This top cover of a robotic lawn mower carries a sensor dome, a display, four keys and a stop button in sun, rain and hose water; 60,000 are made a year. From the origin on the flat deck below, y aft, the deck is up to 282 mm wide and runs from y -199 to 260, with 3.7 mm screw holes at (±92, -150), (±104, -20), (±108, 100) and (±100, 222), and openings of 160 x 120 at y -108, 126 x 116 at y 88 and 89 x 53 at y 190. The dome's foot is 142 x 119 mm at y -118, the display needs 52 x 40 at y 76, the 14 mm keys lie 22 mm apart at y 113, and the 80 x 44 button at y 190 sinks 4 mm on two 8.1 mm posts at x ±27 under up to 300 N. The dome's cap is screwed on at (±56, -126) and (±42, -80), and the bracket of its sensors at (±42, -116) and (±42, -102); three leads leave it through 16 mm grommet holes 22 mm apart at y -81, and a 10 mm vent sits at (55.5, -104). The board behind display and keys is screwed on at (±50, 51) and (±50, 125), the cover below it at (±42, 36.5) and (±42, 139.5), and the button's two Hall switches under it at (-7, 203) and (7, 177).

Sunlight and visible faces point to ASA. One injection moulding holds every item in place, with all features drawn up or down so that the tool needs no slides. The top is 2.5 mm thick and lies 10 mm above the deck, with a sloping edge that sheds water.

The stop button sits in a well 9 mm deep, drained by four slots of 18 x 4 mm. Its posts run in guides 22 mm long. The guides are slots of 10 x 8.5 mm, so that a press on one end rocks the button and doesn't jam it. The guides' upper ends stop the button, and ribs beside the well stand on the deck to carry the 300 N.

A low lip locates the dome. Round the display and keys, a collar hangs down through the deck's opening, so that a cover can close the electronics from below. Eight bosses rest on the deck and take its screws.

The model, in FreeCAD:

```python
"""Hood."""

import math
import FreeCAD as App
import Part
from FreeCAD import Vector

WALL = 3.5
THIN_WALL = 2.5
THIN_COVE = THIN_WALL / 2
ROOT = 0.8
GASKET_GAP = 1.6
BOSS = 8.5
SMALL_PILOT, SMALL_CLEAR, SMALL_BOSS = 2.3, 3.4, 6.5  # for 2.9 screws in plastics
GROMMET_HOLE, VENT_HOLE = 16, 10  # a lead's plug passes through its grommet's hole
CORNER = 6  # of gasketed openings
HALL, HALL_EYE, HALL_CHIP = (23, 10, 6), 3, 20  # potted Hall sensors: from the screw to the tip, width, height; the eye; the chip, at half height
HALL_PEG, HALL_PEG_D = 5.5, 2  # clocks a sensor about its screw
STOP_TRAVEL = 4
GATE_RELIEF = (5, 0.8)
PCB = 1.6
OUTLINE = [(0, -329, 7), (40, -328.7, 7.5), (72, -328, 9), (100, -325.5, 12), (124, -321, 14), (143, -313.5, 13), (157, -305, 10), (175, -289, 9),
           (186.5, -272.5, 8), (194, -256, 8), (199.5, -232, 8), (202, -200, 8), (204.5, -133, 8), (206, -68, 8), (207, -25, 8), (208.5, -3, 9),
           (212, 10, 10), (215.5, 24, 11), (216, 50, 11), (215, 100, 9), (213, 160, 6), (212, 220, 4), (210.5, 266, 4), (207, 284, 7), (201, 296, 10),
           (192, 305.5, 14), (169, 312, 17), (124, 318.5, 21), (90, 322, 23), (49, 325, 24.5), (0, 326.5, 25)]
NOSE, TAIL, HALF_WIDTH = OUTLINE[0][1], OUTLINE[-1][1], 208
SHELL_Z = 111
NOSE_SETBACK = 5  # how far the shell's foot is drawn in at the nose
SHELL = [(SHELL_Z, SHELL_Z, NOSE_SETBACK, 0, 0), (160, 170, 6, 3, 3), (205, 236, 7, 6, 6), (214, 250, 24, 22, 16), (231, 257, 130, 72, 66)]
DECK_NOSE, DECK_TAIL = NOSE + SHELL[-1][2], TAIL - SHELL[-1][4]
HOOD_Z = 10
HOOD_SCREWS = [(92, -150), (104, -20), (108, 100), (100, 222)]
HOOD_SPRUE = (0, -54)
HEAD_Y, HEAD = -118, [(0, -60, 150), (74, -52, 34), (64, 56, 30), (0, 60, 200)]
VISOR_LEAN = 8
VISOR_GATE = 58.4
HEAD_SCREWS, HEAD_SEAT = [(56, -8), (42, 38)], 26
BRACKET_Y = -12
BRACKET_SCREWS = [(42, 14), (42, 28)]
HEAD_TRAY, HEAD_VENT, HEAD_GROMMETS = (-45, 45, -38, -19), (55.5, 14), [(x, 37) for x in (-22, 0, 22)]
KEY_BOARD_Y = 88
KEY_BOARD_Z = -1.1
KEY_BOARD_HOLES = (100, 74)
DISPLAY = (52, 40)
DISPLAY_Y = -12
CONSOLE_BOX = (112, 86)
CONSOLE_RIM = -4
CONSOLE_SCREWS = (84, 103)
KEYS, KEY_PITCH, KEY_Y, KEY = 4, 22, 25, 14
WELL_Z = 1
STOP_TOP = 19
STOP_Y, STOP, STOP_POSTS, STOP_GAP = 190, (80, 44), 27, 2
STOP_MAGNETS = [(-STOP_POSTS, 13), (STOP_POSTS, -13)]  # one at each end of the button
STOP_SLOT = BOSS + 1.5  # length of its guides' slots
STOP_GUIDE = (WELL_Z - THIN_WALL - HALL[2] - STOP_GAP, STOP_TOP - THIN_WALL - STOP_TRAVEL)
DRAIN, DRAINS = (18, 4), (28, 40.8)  # slots in the well's floor, and their pitch


def lean(height, draft):
    return abs(height) * math.tan(math.radians(draft))


def both_sides(half):
    """A +x half, and its mirror image back to the start."""
    return [*half, *((-p[0], *p[1:]) for p in reversed(half) if p[0])]


def moved(corners, x=0, y=0):
    return [(p[0] + x, p[1] + y, *p[2:]) for p in corners]


def oblong(width, length, radius=0, x=0, y=0):
    return moved(both_sides([(width / 2, -length / 2, radius), (width / 2, length / 2, radius)]), x, y)


def between(x0, x1, y0, y1, radius=0):
    return oblong(abs(x1 - x0), abs(y1 - y0), radius, (x0 + x1) / 2, (y0 + y1) / 2)


def polar(radius, angle):
    return radius * math.cos(math.radians(angle)), radius * math.sin(math.radians(angle))


def row_of(pitch, count):
    return [pitch * (k - (count - 1) / 2) for k in range(count)]


def headings(corners):
    """The corners as points, the way from each to the next, and the turn at each."""
    points = [Vector(c[0], c[1], 0) for c in corners]
    ways = [(b - a).normalize() for a, b in zip(points, points[1:] + points[:1])]
    return points, ways, [math.atan2(ways[k - 1].cross(way).z, ways[k - 1].dot(way)) for k, way in enumerate(ways)]


def shrunk(corners, inset):
    """Corners (x, y, radius), anticlockwise and inset smaller all round."""
    points, ways, turns = headings(corners)
    if sum(a.cross(b).z for a, b in zip(points, points[1:] + points[:1])) < 0:
        return shrunk(corners[::-1], inset)
    points = [p + Vector(0, 0, 1).cross(ways[k - 1] + ways[k]) * (inset / (1 + math.cos(turns[k]))) for k, p in enumerate(points)]
    return [(p.x, p.y, max(c[2] - inset * math.copysign(1, t), 0.4) if len(c) > 2 and c[2] else 0) for p, c, t in zip(points, corners, turns)]


def outline(corners, z=0, inset=0):
    """The wire through corners (x, y, radius), drawn inset smaller all round, at height z."""
    corners = shrunk(corners, inset)
    points, ways, turns = headings(corners)
    points = [p + Vector(0, 0, z) for p in points]
    reach = [c[2] * math.tan(abs(t) / 2) for c, t in zip(corners, turns)]
    room = [min(1, 0.98 * (points[k] - points[k - 1]).Length / max(reach[k] + reach[k - 1], 1e-9)) for k in range(len(points))]
    reach = [r * min(room[k], room[(k + 1) % len(room)]) for k, r in enumerate(reach)]
    edges = []
    for k, p in enumerate(points):
        start, end = p - ways[k - 1] * reach[k], p + ways[k] * reach[k]
        edges.append(Part.LineSegment(points[k - 1] + ways[k - 1] * reach[k - 1], start).toShape())
        if reach[k]:
            middle = p + (ways[k] - ways[k - 1]).normalize() * (reach[k] * math.tan(abs(turns[k]) / 4))
            edges.append(Part.Arc(start, middle, end).toShape())
    return Part.Wire(edges)


def prism(corners, z0, z1, draft=1, inset=0):
    """An outline at z0, carried to z1; it narrows on the way by the draft."""
    return Part.makeLoft([outline(corners, z0, inset), outline(corners, z1, inset + lean(z1 - z0, draft))], True, True)


def bosses(spots, d, tip, root, draft=1):
    """Round bosses, d across at the tip and wider toward the root."""
    height, way = abs(root - tip), Vector(0, 0, math.copysign(1, root - tip))
    if draft:
        return [Part.makeCone(d / 2, d / 2 + lean(height, draft), height, Vector(x, y, tip), way) for x, y in spots]
    return [Part.makeCylinder(d / 2, height, Vector(x, y, tip), way) for x, y in spots]


def pins(spots, d, floor, mouth, draft=0):
    return bosses(spots, d, floor, mouth, draft)


def pilot_pins(spots, d, floor, mouth):
    """Cores of holes for thread-forming screws, d across at the mouth, with a lead-in."""
    out = math.copysign(1, mouth - floor)
    way, cores = Vector(0, 0, out), []
    for x, y in [spot[:2] for spot in spots]:
        cores.append(Part.makeCone(d / 2 - lean(mouth - floor, 0.5), d / 2, abs(mouth - floor) - 0.45, Vector(x, y, floor), way))
        cores.append(Part.makeCone(d / 2, d / 2 + 0.4, 0.45, Vector(x, y, mouth - 0.45 * out), way))
    return cores


def ribs(lines, thick, tip, root, draft=0.7):
    """Straight ribs from a to b, thick at the tip."""
    bars = []
    for a, b in lines:
        side = Vector(a[1] - b[1], b[0] - a[0], 0).normalize() * (thick / 2)
        a, b = Vector(a[0], a[1], 0), Vector(b[0], b[1], 0)
        plan = [(p.x, p.y) for p in (a - side, b - side, b + side, a + side)]
        bars.append(prism(plan, tip, root, -draft))
    return bars


def level_with(part, z):
    """The edges that lie at height z, without the hood's long rims."""
    return [e for e in part.Edges if abs(e.BoundBox.ZMin - z) < 0.01 and abs(e.BoundBox.ZMax - z) < 0.01 and e.Length < 2 * STOP[0]]


def ahead(seat, reach):
    """The point so far ahead of a seat (x, y, heading)."""
    return moved([polar(reach, seat[2])], *seat[:2])[0]


def hall_pegs(seats, face, way):
    return bosses([ahead(seat, HALL_PEG) for seat in seats], HALL_PEG_D - 0.1, face + way * (HALL_EYE - 0.5), face - way * 0.5)


def mirrored(lines):
    return [*lines, *(tuple((-x, y) for x, y in line) for line in lines)]


def skin_ring(half):
    """A closed spline through a half and its mirror image; it is drawn with some overlap, so that it is smooth at the nose."""
    lap, count = 9, len(both_sides(OUTLINE))

    def lapped(ring):
        return ring[-lap:] + ring + ring[:lap + 1]

    steps, plan = [0.0], lapped(both_sides(OUTLINE))
    for a, b in zip(plan, plan[1:]):
        steps.append(steps[-1] + math.dist(a[:2], b[:2]))
    curve = Part.BSplineCurve()
    curve.interpolate(Points=[Vector(*p) for p in lapped(both_sides(half))], Parameters=steps)
    return Part.Wire([curve.toShape(steps[lap], steps[lap + count])])


def hood_ring(z, inset):
    width = (HALF_WIDTH - SHELL[-1][3] - inset) / HALF_WIDTH
    front, back = (DECK_NOSE + inset) / NOSE, (DECK_TAIL - inset) / TAIL
    return skin_ring([(x * width, y * (front if y < 0 else back), z) for x, y, _ in OUTLINE])


def head_outline():
    return moved(both_sides(HEAD), 0, HEAD_Y)


def stop_switches():
    """Their seats: each chip lies over a magnet."""
    return [(x + side * HALL_CHIP, STOP_Y + y, 90 + side * 90) for (x, y), side in zip(STOP_MAGNETS, (1, -1))]


under, well = HOOD_Z - THIN_WALL, oblong(*STOP, 14, 0, STOP_Y)
towers, bracket = moved(both_sides(HEAD_SCREWS), 0, HEAD_Y), moved(both_sides(BRACKET_SCREWS), 0, HEAD_Y + BRACKET_Y)
board, posts = [p[:2] for p in oblong(*KEY_BOARD_HOLES, 0, 0, KEY_BOARD_Y)], both_sides([(STOP_POSTS, STOP_Y)])

hood = Part.makeLoft([hood_ring(0, 4), hood_ring(6, 8), hood_ring(HOOD_Z, 17)], True)
hood = hood.cut(Part.makeLoft([hood_ring(-1, 6.5), hood_ring(4.5, 10.3), hood_ring(under, 17.8)], True))
hood = hood.fuse(prism(well, WELL_Z - THIN_WALL, under + 1, -1, -0.6 - THIN_WALL))
hood = hood.cut(prism(well, WELL_Z, HOOD_Z + 1, -1, -0.6))
hood = hood.makeFillet(THIN_COVE, level_with(hood, WELL_Z) + level_with(hood, under))

# The head's floor is closed: it has a tray for the sensors' screws
tray = moved(between(*HEAD_TRAY, 5), 0, HEAD_Y)
hood = hood.fuse(prism(tray, under + 1, under - 4, 2, -THIN_WALL))
hood = hood.cut(prism(tray, HOOD_Z, HOOD_Z - 4, 2))
hood = hood.makeFillet(THIN_COVE, level_with(hood, HOOD_Z - 4))

# Lip that locates the visor
lip = prism(head_outline(), HOOD_Z, HOOD_Z + 2.5, VISOR_LEAN, THIN_WALL + 0.25)
lip = lip.cut(prism(head_outline(), HOOD_Z + 2.5, HOOD_Z, 2, THIN_WALL + 2.5))
hood = hood.fuse(lip)

# Feet that pass a hand's weight on the stop button or the head to the shell's deck
well_feet = [*(((STOP[0] / 2 + 2, STOP_Y + y), (STOP[0] / 2 + 13, STOP_Y + y)) for y in (-7, 7)), ((20, STOP_Y + STOP[1] / 2 + 2), (20, STOP_Y + STOP[1] / 2 + 13))]
hood = hood.fuse(ribs(mirrored([*well_feet, ((84, HEAD_Y - 22), (84, HEAD_Y + 50)), ((10, HEAD_Y + 74), (66, HEAD_Y + 74))]), 1.6, 0, under + 1))

# The console's collar, which its cover closes
box, ears = oblong(*CONSOLE_BOX, CORNER, 0, KEY_BOARD_Y), [p[:2] for p in oblong(*CONSOLE_SCREWS, 0, 0, KEY_BOARD_Y)]
hood = hood.fuse(prism(box, under + 1, CONSOLE_RIM, 0.7, -3.5))
hood = hood.cut(prism(box, CONSOLE_RIM, under, 0.7, -1.5))
hood = hood.makeFillet(ROOT, [e for e in level_with(hood, under) if e.CenterOfMass.y < STOP_Y - STOP[1]])
floor, seats = WELL_Z - THIN_WALL, ((moved(HEAD_GROMMETS, 0, HEAD_Y), GROMMET_HOLE), (moved([HEAD_VENT], 0, HEAD_Y), VENT_HOLE))

# Towers for the cap, seats for three grommets and a vent, and bosses for the screws
added = bosses(towers, 11.5, HEAD_SEAT, HOOD_Z - 1)
for spots, d in seats:
    added += bosses(spots, d + 4.5, HOOD_Z - WALL, under + 1, 3)
added += bosses(bracket, SMALL_BOSS, -0.5, under + 1)
added += bosses(both_sides(HOOD_SCREWS), SMALL_BOSS, 0, under + 1)
added += bosses(ears, SMALL_BOSS, CONSOLE_RIM - GASKET_GAP, under + 1)
added += bosses(board, SMALL_BOSS, KEY_BOARD_Z + PCB, under + 1)
added += bosses([HOOD_SPRUE], 5.4, STOP_GUIDE[0], under + 1)  # stub of the sprue
# The stop button's guides, its spring peg and the switches' seats
for end in STOP_GUIDE:
    added += bosses(posts, 13, end, WELL_Z - 1)
added += ribs(mirrored([((STOP_POSTS + 5, STOP_Y + y), (STOP[0] / 2 + 2.5, STOP_Y + y)) for y in (-3, 3)]), 1.6, floor - 6, floor + 1)
added += bosses([(0, STOP_Y)], 7.4, WELL_Z + 4, WELL_Z - 1, 2)
added += bosses([seat[:2] for seat in stop_switches()], SMALL_BOSS, WELL_Z + 7, WELL_Z - 1)
added += hall_pegs(stop_switches(), floor, -1)
hood = hood.fuse(added)

removed = pins(towers, 7, HEAD_SEAT - THIN_WALL, under, 1)
removed += pins(towers, SMALL_CLEAR, HEAD_SEAT - THIN_WALL, HEAD_SEAT)
for spots, d in seats:
    removed += pins(spots, d, HOOD_Z - WALL, HOOD_Z)
removed += pilot_pins(bracket, SMALL_PILOT, 1.3, HOOD_Z)
removed += pilot_pins(both_sides(HOOD_SCREWS), SMALL_PILOT, under + 0.5, 0)
removed += pilot_pins(ears, SMALL_PILOT, under, CONSOLE_RIM - GASKET_GAP)
removed += pilot_pins(board, SMALL_PILOT, under + 1.4, KEY_BOARD_Z + PCB)
removed.append(prism(oblong(4, 2.4, 1, 0, HEAD_Y + VISOR_GATE), HOOD_Z, HOOD_Z - GATE_RELIEF[1], 5))  # takes the scar of the visor's gate, and fills with its glue
# Display and keys
removed.append(prism(oblong(*DISPLAY, 3, 0, KEY_BOARD_Y + DISPLAY_Y), under, HOOD_Z))
removed += pins([(x, KEY_BOARD_Y + KEY_Y) for x in row_of(KEY_PITCH, KEYS)], KEY + 0.6, under, HOOD_Z, 1)
# The stop button's guides are slots, so that it rocks when one end is pressed, and its well is drained
for post in posts:
    removed.append(prism(oblong(STOP_SLOT, BOSS, BOSS / 2 - 0.1, *post), *STOP_GUIDE, -0.6))
removed += pins([(0, STOP_Y)], 3.4, WELL_Z + 2, floor, 2)
removed += pilot_pins(stop_switches(), SMALL_PILOT, WELL_Z + 5, floor)
for x, y, _ in oblong(*DRAINS, 0, 0, STOP_Y):
    removed.append(prism(oblong(*DRAIN, 1.5, x, y), WELL_Z + THIN_COVE, floor, 3))
hood = hood.cut(removed)

result = hood
Part.show(result)
```
